This is the window that closes the rear bay of a test machine's guard; people must see the work through it. The bay is 284 mm wide between two posts, and 560 mm high from the deck to the underside of the top rail. Four clips carry M5 nuts, 11 mm in from each post's face, at 85 and 475 mm above the deck. The pane lies flat on the clips' outer faces. The rim of a fixed table comes within 18 mm of those faces, at mid-width, 128 to 148 mm above the deck. Someone may lean on the pane from outside with 150 N. It comes off now and then for service. Indoor use, two a year.

A leaning hand and a clear view point to polycarbonate, which bends where acrylic or glass may crack. Only four screws hold the pane, so I treat it as two strips whose bends add up: one 282 mm wide that spans the 390 mm between the upper and lower screws, and one 553 mm high that spans the 262 mm across. With 150 N in the middle and a modulus of 2400 MPa, a 4 mm sheet sees about 19 MPa and bends 51 + 8 = 59 mm there, and about 32 mm at the height of the table's rim, which is only 18 away. That would touch the rim, by some 14 mm too much. So the sheet is 6 mm thick: it sees about 9 MPa, and bends about 18 mm in the middle and 10 mm at the rim's height, which leaves 8 mm free there. The strips are a rough picture, so I'd press on the first pane, at the rim's height too, to check.

The outline is 282 x 553 mm: 1 mm free at each post and under the rail, and 6 mm above the deck. Corners are rounded to 2 mm. Four plain 5.5 mm holes meet the clips.

It is routed from flat sheet in one set-up, with no bends or frame.

The model, in build123d:

```python
"""Rear pane, drawn lying flat: x runs from one post's face to the other, y runs up from 5 mm above the deck, z through the sheet.

The height constants count from the floor, but GUARD_H from the deck, which lies at 655.
"""

from build123d import *

PROFILE = 40
DECK_Z = 655
PANEL_GAP = 1
BLOCK_SCREW = 11
GUARD_H = 600
PANE_T = 6  # at 4, someone leaning on the pane would bend it onto the table's rim
BAY_REAR = 284
GUARD_TOP = DECK_Z + GUARD_H
PANE_HIGH = GUARD_TOP - PROFILE
CLIP_HIGH = 1130
REAR_PANE_LOW, REAR_CLIP_LOW = 660, 740
CLEARANCE = {3: 3.4, 4: 4.5, 5: 5.5, 6: 6.6, 8: 9}


def pane_screws(span, low):
    return [(x, z) for x in (BLOCK_SCREW, span - BLOCK_SCREW) for z in (low, CLIP_HIGH)]


span = BAY_REAR
low = REAR_PANE_LOW
high = PANE_HIGH
thickness = PANE_T
screws = pane_screws(BAY_REAR, REAR_CLIP_LOW)

with BuildPart() as sheet:
    with BuildSketch():
        with Locations((span / 2, (high - low) / 2)):
            RectangleRounded(span - 2 * PANEL_GAP, high - low - 2 * PANEL_GAP, 2)
        with Locations(*[(x, z - low) for x, z in screws]):
            Circle(CLEARANCE[5] / 2, mode=Mode.SUBTRACT)
    extrude(amount=thickness)

result = sheet.part
```
